A cable bundle of 18 mm runs through a robot joint, inside a shaft that spins at 2,000 rpm. This tube shields it. It turns with the output and drives the output's encoder. Stations are mm rearward from the output plate's hub end.

The plate has a 25 seat from −4.5 to 0 and a D-hole for an M24 × 1 end from −6.5 to −4.5, its flat 11.25 from the axis. A nut 3 high goes on in front, and the link's face is at −10. The bore round it is 28 from 4 to 21, then 30. A bearing of 25 bore lies at 67.5 to 71.5, and a seal for a 24 land at 71.5 to 75.5; the seal is fitted from the rear, after the tube and before the encoder hub. The encoder hub, 23.5 bore, sits at 76.5 to 81.1 and may shift 0.3 either way until it is bonded. Its magnet ring then runs 0.5 ahead of a fixed sensor. A fixed guard of 24.5 bore starts at 86.

Grease must not pass the plate. Build rate: 1,000 a year.

The tube goes in from the front and its seal from the rear, so its diameters must fall toward the rear: 27 mm for the body, 25 for the bearing, 24 for the seal and 23.45 for the encoder hub. Cones 1 mm long join the last steps, and the seal's lip meets no sharp edge.

The bore is 20 mm. The 27 mm body keeps 0.5 mm of air in the shaft's narrowest part. Drawn 420 stainless tube suits this: it needs turning only at the ends, and the seal's land can be hardened and ground.

At the front, a shoulder and the nut clamp the plate's hub, and a flat at 11.2 mm sets the angle. An O-ring groove in the seat holds back the grease.

A shoulder 0.3 mm ahead of the bearing limits rearward travel while the plate is off. The tube ends at 89, 3 mm inside the guard, which leaves a lapped gap of 0.5 to 1 mm.

The model, in build123d:

```python
"""Centre tube. Keeps the user's cables off the fast shaft, and brings the output angle back to its encoder.

In the output plate its seat centres it, a flat clocks it and a nut clamps it. Its seal passes only cones.
While the plate is off, the shoulder ahead of its bearing keeps the magnet ring off the sensor.

The tube lies along z, with +z toward the rear. The plate's hub end, station 0, is at z = -37, so z is the station less 37"""

from build123d import *

EDGE, LEAD = 0.3, 0.5  # broken edge, lead-in chamfer
SLIP = 0.03  # play of a plain pilot, off the shaft
BOND = 0.05
SPLINE_Z = -34
SPLINE_T = 9
PLATE_Z, PLATE_T = SPLINE_Z - SPLINE_T, 4
FRONT_Z = PLATE_Z - PLATE_T
PLATE_HUB_Z = -37
RECESS_DEPTH = 3.5
RECESS_Z = FRONT_Z + RECESS_DEPTH
SHAFT_END_Z = 38.5
TUBE_BORE, TUBE_D, TUBE_SEAT_D, TUBE_LAND_D, TUBE_END_D, TUBE_NOSE_D, TUBE_END_Z = 20, 27, 25, 24, 23.5, 22.5, 52
TUBE_THREAD = 24
TUBE_FLAT = 11.2
KEY_T = 2
TUBE_BEARING_W = 4
TUBE_SEAL_W = 4
TUBE_SEAL_Z = SHAFT_END_Z - TUBE_SEAL_W
TUBE_BEARING_Z = TUBE_SEAL_Z - TUBE_BEARING_W
RAMP = 1  # length of a lead-in that a seal passes
THIN_DEPTH = 0.75
THIN_SLOT = 1.5
SETTING = 0.3  # the encoder hub may shift so far either way; the tube's shoulder stands as far ahead of its bearing
OUTPUT_HUB_Z = 39.5


def chamfered(corners):
    """(diameter, z) points of a turned outline; a third number chamfers that corner."""
    points = []
    for k, (d, z, *size) in enumerate(corners):
        if not size:
            points.append((d, z))
            continue
        for other in (corners[k - 1], corners[(k + 1) % len(corners)]):
            way = Vector((other[0] - d) / 2, other[1] - z).normalized() * size[0]
            points.append((d + 2 * way.X, z + way.Y))
    return points


def half_section(corners):
    with BuildSketch(Plane.XZ) as section:
        with BuildLine():
            Polyline([(d / 2, z) for d, z in chamfered(corners)], close=True)
        make_face()
    return section.sketch


def ring_section(bore, outside, z0, z1):
    return half_section([(bore, z0), (outside, z0), (outside, z1), (bore, z1)])


KEY_Z = RECESS_Z + KEY_T
OUTPUT_HUB_SEAT = TUBE_END_D - BOND
HUB_STOP_Z, TUBE_STOP_Z = OUTPUT_HUB_Z - SETTING, TUBE_BEARING_Z - SETTING
PLATE_SEAT, PLATE_SEAT_Z, TUBE_ORING_Z = TUBE_SEAT_D - SLIP, KEY_Z + EDGE, PLATE_HUB_Z - 2
TUBE = [
    (TUBE_BORE, TUBE_END_Z, EDGE), (TUBE_NOSE_D, TUBE_END_Z), (OUTPUT_HUB_SEAT, TUBE_END_Z - RAMP), (OUTPUT_HUB_SEAT, HUB_STOP_Z), (TUBE_LAND_D, HUB_STOP_Z - RAMP),
    (TUBE_LAND_D, TUBE_SEAL_Z), (TUBE_SEAT_D, TUBE_SEAL_Z - RAMP), (TUBE_SEAT_D, TUBE_STOP_Z), (TUBE_D, TUBE_STOP_Z), (TUBE_D, PLATE_HUB_Z), (PLATE_SEAT, PLATE_HUB_Z),
    (PLATE_SEAT, PLATE_SEAT_Z + LEAD), (TUBE_THREAD, PLATE_SEAT_Z), (TUBE_THREAD, FRONT_Z, 0.7), (TUBE_BORE, FRONT_Z, LEAD)]

with BuildPart() as tube:
    revolve(half_section(TUBE), Axis.Z)
    revolve(ring_section(TUBE_SEAT_D - 2 * THIN_DEPTH, TUBE_D, TUBE_ORING_Z - THIN_SLOT / 2, TUBE_ORING_Z + THIN_SLOT / 2), Axis.Z, mode=Mode.SUBTRACT)
    with Locations((TUBE_FLAT, 0, FRONT_Z)):
        Box(TUBE_D, TUBE_D, PLATE_SEAT_Z - FRONT_Z, align=(Align.MIN, Align.CENTER, Align.MIN), mode=Mode.SUBTRACT)

result = tube.part
```
